Inside a loader's hydraulic tank, returning oil has to lose its air before the pumps draw it in again. The return enters at x 700 and the two suctions leave at x 1,200, all through the same flat wall at y 720, on which a duct leads the return down to z 1,550, under the oil; the opposite wall's inside is at y 1,885. The tank's floor is at z 1,407, and the oil stands between z 2,050 (low) and z 2,200 (full). Make the part that keeps the oil from taking the short way. About 860 l/min flow through, and the oil surges when the machine brakes. The tank is welded steel and is cleaned by hand from the outer side. One per machine, ten a year.

Return and suction share one wall, so the short way runs along it. I block it with a flat plate at x 950, midway between them, welded to that wall and to the floor. The oil must now cross the tank, go round the plate's free end at y 1,550 and come back.

The gap left at that end is 335 mm wide. At the low mark it is about 640 mm deep, so 860 l/min pass at 0.0143 / 0.215 = 0.07 m/s, slow enough for bubbles to rise. The gap also lets a hand reach both halves for cleaning.

The top edge is at z 2,100, above the low mark, so even a low tank has no short cut over it. When the tank is full, 100 mm of oil can pass above, and surges spill over instead of hitting a closed wall. The plate is 8 mm S355, laser-cut, and welds easily to the tank. The free upper corner is rounded to 60 mm, for the hands that clean there.

The model, in CadQuery:

```python
"""Tank baffle. x = 0 is the plate's middle plane, which stands at x 950 in the tank; y and z are the tank's own."""

import cadquery as cq

MAIN_IN = 680
MAIN_T = 40
MAIN_OUT = MAIN_IN + MAIN_T
TANK_T = 15
TANK_FLOOR_ZS = (1400, 950)
BAFFLE_END = 1550
BAFFLE_TOP = 2100
CAB_T = 8
OIL_FLOOR = TANK_FLOOR_ZS[0] + TANK_T / 2

baffle = (
    cq.Workplane("YZ", origin=(0, MAIN_OUT, OIL_FLOOR))
    .rect(BAFFLE_END - MAIN_OUT, BAFFLE_TOP - OIL_FLOOR, centered=False)
    .extrude(CAB_T / 2, both=True)
    .edges(">Y and >Z")
    .fillet(60)
)

result = baffle
```
